Three legs form each walking wheel of a desk toy. This is the leg for the wheels on the right side: nine per toy, 450,000 a year.

Datum: the axle's axis and the plane in which the legs turn.
- A plastic hub is moulded round the inner ends of three legs, 120° apart. It is 12 mm across and 2 mm thick on the inner side of the plane, followed by an 8 mm boss that ends 6 mm from the plane. Its bore is 1.7 mm. The leg must not twist or pull out.
- A soft boot, 4.4 mm across, is moulded on from 26 mm outward. It must stay on without glue.
- With the boot, nothing may reach beyond 45 mm from the axis.
- Neighbouring legs turn in a plane 11.5 mm away.
- Drive: up to 35 N·mm on one leg. The toy also falls 750 mm off desks.

A fall decides the material: the leg should give and spring back, so it is hard 301 stainless wire, which also needs no plating. At 1.5 mm thick, 35 N·mm on one leg puts 35 / 40.7 x 34.7 / 0.331 = 90 MPa on it at the hub's rim, far below what spring wire takes. The fall itself is to be tested.

Two bends on a wire former do the rest. The inner end turns 90° and runs along the axle, 2.5 mm from its axis, to 5.6 mm from the plane. Buried in the boss, that root can neither twist nor pull out. It leaves 0.9 mm of plastic to the bore and about 0.7 mm to the outside.

At 36.3 mm the wire turns 90° again, within the wheel's plane, into a foot that reaches 12.8 mm to the side. The knee locks the boot, and the foot gives it a long sole. With the boot, the tip reaches 40.7 mm from the axis. Both bends have a 2.5 mm radius at the wire's centre, so one bending tool makes them.

The part in build123d (millimetres):

```python
"""Right leg."""

from collections import namedtuple
from math import ceil, radians
from build123d import *

LEG_D = 1.5
KNEE = 36.3
KNEE_R = 2.5
FOOT = 12.8
ROOT_CIRCLE, ROOT_LENGTH = 2.5, 5.6
Route = namedtuple("Route", "start heading toward moves")


def route_path(route):
    at, ahead, side = Vector(route.start), Vector(route.heading).normalized(), Vector(route.toward).normalized()
    edges = []
    for word, size, *bend in route.moves:
        if word == "FEED":
            edges.append(Edge.make_line(at, at + ahead * size))
            at += ahead * size
        elif word == "TURN":
            side = side.rotate(Axis((0, 0, 0), ahead), size)
        else:
            radius, pitch = (*bend, 0)[:2]
            axle, centre = Axis((0, 0, 0), ahead.cross(side)), at + side * radius
            steps = ceil(size / 24) if pitch else 2
            points = [centre - side.rotate(axle, a) * radius + axle.direction * (pitch * a / 360) for a in (size * k / steps for k in range(steps + 1))]
            onward = ahead.rotate(axle, size)
            if pitch:
                run = [radians(size) * radius * k / steps for k in range(steps + 1)]
                edges.append(Edge.make_spline(points, [ahead, onward], parameters=run, scale=False))
            else:
                edges.append(Edge.make_three_point_arc(*points))
            at, ahead, side = points[-1], onward, side.rotate(axle, size)
    return Wire(edges)


def leg_route(hand):
    """Root along the axle, shank along X, foot along Y; hand is 1 for a right leg and -1 for a left one."""
    return Route((ROOT_CIRCLE, 0, -hand * ROOT_LENGTH), (0, 0, hand), (1, 0, 0), [
        ("FEED", ROOT_LENGTH - KNEE_R), ("BEND", 90, KNEE_R), ("FEED", KNEE - ROOT_CIRCLE - 2 * KNEE_R),
        ("TURN", hand * 90), ("BEND", 90, KNEE_R), ("FEED", FOOT - KNEE_R)])


route = leg_route(1)
d = LEG_D

with BuildPart() as wire:
    with BuildSketch(Plane(route.start, z_dir=route.heading)):
        Circle(d / 2)
    sweep(path=route_path(route))

result = wire.part
```
